- Supports the free end of a small winch spool on top of a steel tower. The spool's other end hangs on its motor.
- Datum: the top face of the tower's 2 mm steel roof, at its front edge.
- The spool's axis runs front to back, 38 mm above the datum. Its flanges are 50 mm across.
- The spool ends in a 5.9 mm journal, 7 mm long, that turns in a pressed-in bronze bush 8 mm across. The bush's 11 mm flange faces the spool.
- The journal's shoulder is 6 mm behind the roof's front edge, and the bush flange takes 1.5 mm of that.
- Loads: up to 20 N from the rope in use, 80 N if the motor's current limit fails, and a 100 N knock from front or back at the top.
- Indoors, painted with the tower. One a year.

Between the roof's edge and the journal's shoulder there are 6 mm, of which the bush flange takes 1.5. A 4 mm upright flush with the edge leaves 0.5 mm for the spool to float, so I saw it from 20 x 4 mm flat bar in S235 and weld it to the roof.

The knock decides the strength. The bar is 70 mm tall, so 100 N at its top gives 7,000 N mm at the foot, over 20 x 4² / 6 = 53 mm³: 131 MPa against a yield of 235. The bore leaves 6 mm of steel on each side, and the stress there is lower, about 100 MPa.

The bore is reamed for the bush, 38 mm above the foot. The bush goes in after painting, so that no paint gets into the fit. The top ends 7 mm above the spool's flanges.

CAD program (CadQuery, mm):

```python
"""Upright, lying on its rear face: the origin is on the spool's axis, 38 mm above the roof; y runs up, and z to the front, where z = 4 is flush with the roof's edge."""

import cadquery as cq

BOARD_T = 15
FOOT_H = 15
TOP = FOOT_H + BOARD_T
POST_H = 580
ROOF_Z, ROOF_T = TOP + POST_H, 2
WINCH_Z = 650
BUSH_D = 8
UPRIGHT_W, UPRIGHT_T, UPRIGHT_H = 20, 4, 70

foot = ROOF_Z + ROOF_T - WINCH_Z

result = (
    cq.Workplane("XY")
    .center(0, foot + UPRIGHT_H / 2)
    .rect(UPRIGHT_W, UPRIGHT_H)
    .extrude(UPRIGHT_T)
    .cut(cq.Workplane("XY").circle(BUSH_D / 2).extrude(UPRIGHT_T))
)
```
